Where a boat ladder's two struts meet the hull, something has to protect the gelcoat. Each strut is a 22 mm tube, square to the hull, ending 6 mm short of it; a plug with a flat 2 mm flange of the same diameter already covers the tube's end. About 750 N presses the strut against the hull when a climber leans back, and wet hands pull and knock at it whenever the ladder is moved. The part must stay on without tools or glue, through sun and salt water. That makes 40,000 pieces a year.

EPDM stands up to sun and sea water and won't scratch gelcoat. The part is a plain cup, compression moulded.

Its floor is 4 mm thick, which fills what the plug's flange leaves. The outside is 27 mm across with a 3 mm radius at the hull end, so a flat 21 mm circle bears: 750 N / 346 mm² = 2.2 MPa.

Grip comes from stretch. The bore is 21.4 mm on a 22 mm tube, and two rings inside it stand 0.4 mm proud, to hold on when wet. The cup is 23 mm long, so about 17 mm of it grips the tube itself. The wall is 2.8 mm, enough to take knocks and still stretch on by hand. The open rim is rounded at 0.8 mm, so it has no sharp edge to catch.

The model, in CadQuery:

```python
"""Standoff tip."""

import cadquery as cq

TIP_D, TIP_L, TIP_EDGE, TIP_RIM = 27, 23, 3, 0.8
TIP_FLOOR, TIP_BORE = 4, 21.4  # stretched over the arm
TIP_RING, TIP_RING_PITCH = 0.4, 6  # two rings in the bore keep it on when wet

tip = (
    cq.Workplane("XY")
    .circle(TIP_D / 2)
    .extrude(TIP_L)
    .faces("<Z")
    .edges()
    .fillet(TIP_EDGE)
    .faces(">Z")
    .workplane(origin=(0, 0, TIP_L))
    .hole(TIP_BORE, TIP_L - TIP_FLOOR)
    .faces(">Z")
    .edges()
    .fillet(TIP_RIM)
)

rings = (
    cq.Workplane("XZ")
    .pushPoints([(TIP_BORE / 2 + TIP_RING, TIP_L - n * TIP_RING_PITCH) for n in (1, 2)])
    .circle(2 * TIP_RING)
    .revolve(360, (0, 0, 0), (0, 1, 0))
)

result = tip.union(rings)
```
